A belt pulley sits on top of a mower's cutter spindle, above the deck. It must be held at its height and clamped to the bearing below.

From the bearing's upper face, which is level with the deck's underside:
- the pulley's hub starts 13 mm up
- the shaft is 25 mm in diameter
- the deck is 3 mm thick, with a 36 mm hole round the shaft
- the bearing's inner ring is 33.6 mm across; its seal and outer ring must not be touched

An M10 bolt in the shaft's end presses the stack together with about 27 kN, and all of it turns at 3,600 rpm. Dust and damp get in. The mower has two spindles, so 600 are needed a year.

Only a ring can pass this force on round a turning shaft. Its length is 13 mm, set by the gap.

The outside is 32 mm. That stays inside the 33.6 mm inner ring, so the seal is safe, and leaves 2 mm of air all round in the deck's hole. The bore is 25.1 mm, which slides on by hand and still keeps the ring central enough at 3,600 rpm.

After a 0.4 mm chamfer outside, each end has π/4 x (31.2² - 25.1²) = 270 mm² of face. The bearing's inner ring has a 1 mm corner at its bore, so it touches only from 27 mm outward, on π/4 x (31.2² - 27²) = 192 mm². The bolt's 27 kN gives 141 MPa there, which is modest for steel, so I choose the grade for machining: free-cutting 11SMnPb30. The ring is turned, bored and parted from tube, then faced on the other end so that both faces are parallel and don't tilt the pulley. Zinc keeps rust away.

CAD program (build123d, mm):

```python
"""Pulley collar."""

import math
from build123d import *

def sin(degrees):
    return math.sin(math.radians(degrees))


def tan(degrees):
    return math.tan(math.radians(degrees))


COLLAR_D = 32
COLLAR_BORE = 25.1
DECK_T = 3
PULLEY_Z = 10


def outline(corners):
    """A face from corners (x, y) or (x, y, radius)."""
    points, runs = [Vector(c[0], c[1]) for c in corners], []
    for k, p in enumerate(points):
        r = corners[k][2] if len(corners[k]) > 2 else 0
        a, b = (points[k - 1] - p).normalized(), (points[(k + 1) % len(points)] - p).normalized()
        half = a.get_angle(b) / 2
        runs.append([p + a * (r / tan(half)), p + (a + b).normalized() * (r / sin(half) - r), p + b * (r / tan(half))] if r else [p])
    edges = []
    for run, following in zip(runs, runs[1:] + runs[:1]):
        if len(run) > 1:
            edges.append(Edge.make_three_point_arc(*run))
        if (run[-1] - following[0]).length > 1e-5:
            edges.append(Edge.make_line(run[-1], following[0]))
    return Face(Wire(edges))


def section(profile):
    """Half section (radius, z) of a round piece."""
    return Plane.XZ * outline(profile)


def tube_profile(d, bore, length, c=0.4):
    return [(bore / 2, 0), (d / 2 - c, 0), (d / 2, c), (d / 2, length - c), (d / 2 - c, length), (bore / 2, length)]


PULLEY_COLLAR_L = PULLEY_Z + DECK_T
profile = tube_profile(COLLAR_D, COLLAR_BORE, PULLEY_COLLAR_L)

with BuildPart() as p:
    revolve(section(profile), Axis.Z)

result = p.part
```
